A sliding boom carries a weaving torch at its nose and a wire feeder near its tail. Lengths are from the tail end, heights from the middle.

- Towards the column it carries two rail pads, 787 mm long and 150 mm high over both.
- The torch's mounting plate, 95 mm high, covers the nose from the top down to 6 mm below the middle. The torch's tip lies 339 mm beyond the nose and 333 mm below the middle.
- On the front, a feeder shelf is held by three M6 screws at 45, 105 and 165 mm, 31.6 mm below the middle.
- On top, 6 mm from the centre line towards the column, a cable tray has M4 screws at 223 and 513 mm. A drag chain ends at 772 mm, with two M5 screws 36 mm apart about that same line.
- The feeder motor's 6 mm lead leaves the tray at 687 mm and must get to the tail protected from spatter.
- The largest bending moment is 200 N m, with the boom run back and a full wire spool.
- One per machine, 240 machines a year.

The rail pads set the height. A 177.8 x 76.2 mm box section has a flat of 165 mm between its corners, so the 150 mm over both pads lies fully supported. Strength hardly counts: 200 N m gives 1.5 MPa.

A closed section also shields the lead, except at the nose. It drops through a 15 mm hole in the top, in a rubber bush, and runs inside the tube to the open tail. The ends are dressed inside and out by hand, so the lead doesn't rub on a saw burr. The mounting plate alone leaves the nose open for 76 mm below it, and spatter can fly straight from the arc to where the lead drops in. So a cover of 70 x 80 mm, cut from the cable tray's 2.66 mm sheet, is welded over that opening against the mounting plate's lower edge. It overlaps the tube's walls by 3 mm and leaves about as much of their ends for the weld.

The 6.35 mm wall is thick enough to tap, so shelf, tray and chain screw straight into it. The tube is S235, like the pads, nose plate and cover that are welded to it. It is sawn to 786 mm, and the pads overhang the tail by less than 2 mm.

CAD program (CadQuery, mm):

```python
"""Boom. It runs along z from its tail; x points to the column and y up."""

import cadquery as cq

TRAY_T, PLATE_10 = 2.66, 9.53
EDGE_BREAK = 0.3  # cut edges that a hand meets, on pieces too large for the tumbler, are dressed by hand before the finish
GROUND_16 = 15.4
LEAD_HOLE = 15
GUIDE_H = 30
PAD_T = 9.1
COLUMN_Y = 1087
SADDLE_Y = COLUMN_Y - PAD_T - GUIDE_H - GROUND_16
RIB_D = 88.5
BOOM_TAIL, BOOM_L, BOOM_Z, BOOM_W, BOOM_H, BOOM_R, BOOM_WALL = -792, 786, 1553, 76.2, 177.8, 6.5, 6.35
BOOM_BACK = SADDLE_Y - RIB_D - GROUND_16 - GUIDE_H - PAD_T
BOOM_FRONT = BOOM_BACK - BOOM_W
REACH_CHAIN_LONG, REACH_CHAIN_X = 680, -684
CHAIN_SCREW_IN = 16
CHAIN_SCREWS = (-18, 18)
CHAIN_SCREW_Y, CHAIN_TRAY_SCREWS, FEEDER_LEAD_X = BOOM_FRONT + BOOM_W / 2 + 6, (-569, -279), -105
SHELF_TOP = 1550
GUSSET_H = 38.1
SHELF_SCREWS = [-747, -687, -627]
NOSE_H, NOSE_COVER_W, NOSE_COVER_H = 95, 70, 80  # the torch's mounting plate, and the cover below it that keeps spatter off the feeder's lead


def rounded_bar(width, height, radius, length):
    return cq.Workplane("XY").rect(width, height).extrude(length).edges("|Z").fillet(radius)


# Hole places in the machine's coordinates: across or up the boom first, then along it
REACH_ANCHOR_X = REACH_CHAIN_X + REACH_CHAIN_LONG - CHAIN_SCREW_IN
REACH_ANCHORS = [(CHAIN_SCREW_Y + y, REACH_ANCHOR_X) for y in CHAIN_SCREWS]
TRAY_FIXINGS = [(CHAIN_SCREW_Y, x) for x in CHAIN_TRAY_SCREWS]
SHELF_SCREW_Z = SHELF_TOP - PLATE_10 - GUSSET_H / 2

# The boom's top and front faces, with the machine's zero as their origin
top = cq.Workplane("XZ", origin=(-(BOOM_FRONT + BOOM_W / 2), BOOM_H / 2, -BOOM_TAIL))
front = cq.Workplane("YZ", origin=(-BOOM_W / 2, -BOOM_Z, -BOOM_TAIL))

boom = (
    rounded_bar(BOOM_W, BOOM_H, BOOM_R, BOOM_L)
    .cut(rounded_bar(BOOM_W - 2 * BOOM_WALL, BOOM_H - 2 * BOOM_WALL, BOOM_R - BOOM_WALL, BOOM_L))
    .faces("|Z")
    .edges()
    .chamfer(EDGE_BREAK)
)

# the cover, welded on after the ends are dressed
cover = cq.Workplane("XY", origin=(0, BOOM_H / 2 - NOSE_H - NOSE_COVER_H, BOOM_L)).box(
    NOSE_COVER_W, NOSE_COVER_H, TRAY_T, centered=(True, False, False)
)

# a tapped hole has its thread's major diameter
result = (
    boom.union(cover)
    .cut(top.pushPoints(REACH_ANCHORS).circle(5 / 2).extrude(BOOM_WALL))
    .cut(top.pushPoints(TRAY_FIXINGS).circle(4 / 2).extrude(BOOM_WALL))
    .cut(top.pushPoints([(CHAIN_SCREW_Y, FEEDER_LEAD_X)]).circle(LEAD_HOLE / 2).extrude(BOOM_WALL))
    .cut(front.pushPoints([(SHELF_SCREW_Z, x) for x in SHELF_SCREWS]).circle(6 / 2).extrude(BOOM_WALL))
)
```
